At the end of its stroke, an air cylinder's piston slides over a fixed pipe, which shuts the main exhaust and traps air round it. Design that pipe. It also carries the supply into the cylinder.

Datum is the end cap's inner face, with distances toward the piston positive. The cap offers a seat 8.0 mm across down to -4.5 mm, with an 8.7 mm groove from -3 to -4.5, then 7.8 mm down to -6 and a 7 mm airway. A urethane bumper, 1.5 mm thick with a 5.4 mm hole, lies on the cap's face and must be held by the pipe. The piston stops against it. The piston's bore is 6.6 mm and its floor then stands at 23 mm. Its rubber seal has a 5.5 mm lip, which should stay on the pipe for about 16 mm and meets it at up to 1.5 m/s. The trapped air reaches 1.9 MPa. 6,000 a year.

Moulded acetal slides well against the rubber lip and is springy enough for a snap fit. The foot is 8.2 mm across, a 0.2 mm press in the 8 mm seat, and an 8.45 mm barb opens into the groove, so the pipe needs no screw or glue.

The pipe reaches 21.5 mm, which leaves 1.5 mm to the piston's floor. It tapers from 6.2 to 5.85 mm with half a degree of draft: it clears the 6.6 mm bore and spreads the 5.5 mm lip all along. The nose narrows to 5.1 mm over 1.5 mm, so it enters the lip without catching it.

A 5.6 mm neck at the root holds the bumper, stretched over it. The bore is 3.6 mm at the tip and widens to 5 mm at the foot, which draws off the core pin. Behind the nose, the wall is thinnest at the neck, 0.8 mm; trapped air squeezes it with about 1.9 x 2.8 / 0.8 = 7 MPa.

The part in CadQuery (millimetres):

```python
"""Cushion pipe. Its foot seals in the cap, where a barb holds it; the bumper sits in its neck."""

from math import radians, tan
import cadquery as cq

PIPE_D, PIPE_BORE, PIPE_MOUTH, PIPE_L, PIPE_NOSE = 6, 3.6, 5, 21.5, 1.5
PIPE_SEAT_D, PIPE_SEAT_L, PIPE_PRESS, PIPE_PILOT = 8, 6, 0.2, 7.8
BARB_D = 8.45
BARB_Z = -3.3
BARB_GROOVE = (3, 4.5)
BUMPER_T = 1.5
BUMPER_NECK = 5.6

foot, root, taper = (PIPE_SEAT_D + PIPE_PRESS) / 2, PIPE_D / 2 + 0.1, tan(radians(0.5))
pilot = PIPE_PILOT / 2 - 0.1
pipe = (
    cq.Workplane("XZ")
    .polyline([
        (PIPE_BORE / 2 + PIPE_L * taper, -1), (PIPE_MOUTH / 2, -PIPE_SEAT_L), (pilot - 0.05, -PIPE_SEAT_L),
        (pilot, 0.1 - BARB_GROOVE[1]), (BARB_D / 2, BARB_Z), (foot, BARB_Z + 0.05), (foot, 0),
        (BUMPER_NECK / 2, 0), (BUMPER_NECK / 2, BUMPER_T + 0.1), (root, BUMPER_T + 0.3),
        (root - (PIPE_L - PIPE_NOSE) * taper, PIPE_L - PIPE_NOSE), (root - 0.55, PIPE_L), (PIPE_BORE / 2, PIPE_L),
    ])
    .close()
    .revolve(360, (0, 0, 0), (0, 1, 0))
)

result = pipe
```
